- Sits on the free end of a coil spring, where a swinging steel tip pushes it at every step of a walking machine.
- Spring: 38 mm outside, 4.7 mm wire, in a smooth aluminium bore of 40 mm.
- Tip: a dome of 10 mm radius. It lands within 3 mm of the bore's axis, slides a little across the plate as its arm turns, and then lifts off.
- Force up to 590 N; stroke about 28 mm.
- At rest a retaining ring with a 36 mm opening holds plate and spring in the bore.
- No lubrication, and no loud click at contact.
- Four needed each year.

The plate rubs on the bore and under the tip, both dry, so I turn it from acetal rod. Acetal slides on aluminium and steel without grease, and it softens the knock when the tip lands.

The disc is 39.8 mm across, 0.2 mm less than the bore, and 4 mm thick. It reaches 1.9 mm behind the retaining ring. Alone, so short a disc could tip over in the bore. A spigot 28.4 mm across therefore reaches 10 mm into the spring, whose inside is 38 − 2 × 4.7 = 28.6 mm. It centres the two on each other, and its 1 mm chamfer helps it in.

The outer face is plain, since the tip slides on it. A 10 mm dome under 590 N presses harder than acetal bears at a point, so it will bed itself a shallow seat. I accept that: the plate is a wearing part and comes out once the ring is removed.

The part in build123d (millimetres):

```python
"""Contact plate."""

import math
from collections import namedtuple
from build123d import *

HIP_SPRING_D = 38
HIP_SPRING_WIRE = 4.7
CONTACT_T = 4
CONTACT_SPIGOT = 10
CASING_BORE = 40
Via = namedtuple("Via", "x y")


def sin(a):
    return math.sin(math.radians(a))


def tan(a):
    return math.tan(math.radians(a))


def contour(*points, on=Plane.XY):
    """A face through corners (x, y), rounded (x, y, radius) or chamfered (x, y, -size); an arc runs through each Via."""
    runs = []
    for k, point in enumerate(points):
        here = Vector(*point[:2])
        if len(point) == 2:
            runs.append(here if isinstance(point, Via) else [here])
            continue
        a, b = ((Vector(*points[j % len(points)][:2]) - here).normalized() for j in (k - 1, k + 1))
        half, size = a.get_angle(b) / 2, point[2]
        if size < 0:
            runs.append([here - a * size, here - b * size])
        else:
            runs.append([here + a * (size / tan(half)), here + (a + b).normalized() * (size / sin(half) - size), here + b * (size / tan(half))])
    edges = []
    for k, run in enumerate(runs):
        if isinstance(run, Vector):
            continue
        if len(run) > 1:
            edges.append(Edge.make_line(*run) if len(run) == 2 else Edge.make_three_point_arc(*run))
        ahead = runs[(k + 1) % len(runs)]
        if isinstance(ahead, Vector):
            edges.append(Edge.make_three_point_arc(run[-1], ahead, runs[(k + 2) % len(runs)][0]))
        elif (ahead[0] - run[-1]).length > 1e-6:
            edges.append(Edge.make_line(run[-1], ahead[0]))
    return on * Face(Wire(edges))


def half_section(*points):
    """The section (radius, z) of a turned piece."""
    return contour(*points, on=Plane.XZ)


r, spigot = CASING_BORE / 2 - 0.1, HIP_SPRING_D / 2 - HIP_SPRING_WIRE - 0.1
with BuildPart() as plate:
    revolve(half_section((0, 0), (r, 0, -0.3), (r, CONTACT_T, -0.3), (spigot, CONTACT_T), (spigot, CONTACT_T + CONTACT_SPIGOT, -1), (0, CONTACT_T + CONTACT_SPIGOT)), Axis.Z)

result = plate.part
```
